The pilot of a film drone steers by a small camera in the nose. It needs a holder that lets the tilt be set by hand from 0 to 40° upward and stops it at both ends.

Datum: x forward from the aircraft's middle, y left, heights above the floor plate, in mm.
- Camera: body 20 wide and 20 high, reaching 7 behind and 8 ahead of its tilt axis. M2 threads, 5 deep, in both sides on that axis. Axis at x 130, height 12.5. Its lead leaves at the rear.
- M2 × 8 screws hold it.
- Floor and roof are 24 apart. The roof is open above the camera.
- Two posts, 6 in diameter, join them at (123, ±22).
- M3 screws come up through the floor at (120.5, ±14.5).
- A transmitter behind ends at x 111.

60 a year; the camera weighs 9 g.

The load is tiny, but the shape has a sloped stop, crossing holes and wells from the sides. Printing in PA12 powder makes it in one piece without tooling.

The block is 23.6 mm high and 56 mm wide, and slips over both posts through 6.6 mm holes. Two M3 heat-set inserts in its underside draw it down to the floor. Its top stays 0.4 mm below the roof: powder printing can leave it 0.3 mm too tall, and a block of the full 24 mm would then hold the roof off the posts. This one still clears it by 0.1 mm.

The camera sits in a pocket 20.4 mm wide. The back wall has two faces that meet at a crest: the lower is upright and stops the camera's flat back at 0°, and the upper leans back 40° and stops it at the other end. No separate stop is needed.

The side screws sit in 4.6 mm wells that end 4 mm from the camera. An 8 mm screw then enters its thread by 4 mm, without reaching the bottom. A 6 mm slot through the back wall passes the lead and lets it move with the tilt.

The model, in build123d:

```python
"""Pilot camera holder. Slides over the nose standoffs. The two faces of its back wall stop the camera at the ends of its tilt."""

from math import radians, tan
from build123d import *

CLEAR = {2: 2.4, 3: 3.4, 4: 4.5}
INSERT_D = 4
INSERT_DEPTH = 6
PRINT_PLAY = 0.3
PLATE_T = 4
FOOT_H = 19
STANDOFF_D = 6
STANDOFF_L = 24
FLOOR_Z = FOOT_H + PLATE_T
NOSE_X = 134
NOSE_POST = (123, 22)
PILOT_AT = (130, 35.5)
PILOT_RANGE = (0, 40)
PILOT_W = 20
PILOT_BACK = 7
HOLDER_X, HOLDER_Y, HOLDER_WALL, HOLDER_PLAY = (116, NOSE_X), 28, 4, 0.2
HOLDER_SCREW = (120.5, 14.5)
ROOF_PLAY = 0.4  # a print 0.3 too tall still clears the roof
UP = (Align.CENTER, Align.CENTER, Align.MIN)


def both(*points):
    return [(x, side * y) for x, y in points for side in (1, -1)]


HOLDER_HOLES = both(HOLDER_SCREW)


def windows(rows, radius=3):
    with BuildSketch() as shape:
        for x, y, length, width in rows:
            with Locations((x, y)):
                RectangleRounded(length, width, radius)
    return shape.sketch


def from_below(points):
    return [Pos(x, y) * Rot(180, 0, 0) for x, y in points]


x, z = PILOT_AT[0], PILOT_AT[1] - FLOOR_Z
crest = (x - PILOT_BACK, z - PILOT_BACK * tan(radians(PILOT_RANGE[1] / 2)))
behind = HOLDER_X[0] - 1
with BuildPart() as holder:
    extrude(windows([(sum(HOLDER_X) / 2, 0, HOLDER_X[1] - HOLDER_X[0], 2 * HOLDER_Y)], 2), STANDOFF_L - ROOF_PLAY)
    with BuildSketch(Plane.XZ):
        Polygon((crest[0], -1), (HOLDER_X[1] + 1, -1), (HOLDER_X[1] + 1, STANDOFF_L + 1), (behind, STANDOFF_L + 1),
                (behind, crest[1] + (crest[0] - behind) / tan(radians(PILOT_RANGE[1]))), crest, align=None)
    extrude(amount=PILOT_W / 2 + HOLDER_PLAY, both=True, mode=Mode.SUBTRACT)
    with Locations((HOLDER_X[0], 0, 6)):
        Box(20, 6, STANDOFF_L, align=UP, mode=Mode.SUBTRACT)  # the lead passes here
    with Locations(*both(NOSE_POST)):
        Hole(STANDOFF_D / 2 + PRINT_PLAY)
    with Locations(*from_below(HOLDER_HOLES)):
        Hole(INSERT_D / 2, INSERT_DEPTH)
    with Locations(*[Pos(x, side * HOLDER_Y, z) * Rot(-90 * side, 0, 0) for side in (1, -1)]):
        CounterBoreHole(CLEAR[2] / 2, 4.6 / 2, HOLDER_Y - PILOT_W / 2 - HOLDER_WALL, HOLDER_Y)

result = holder.part
```
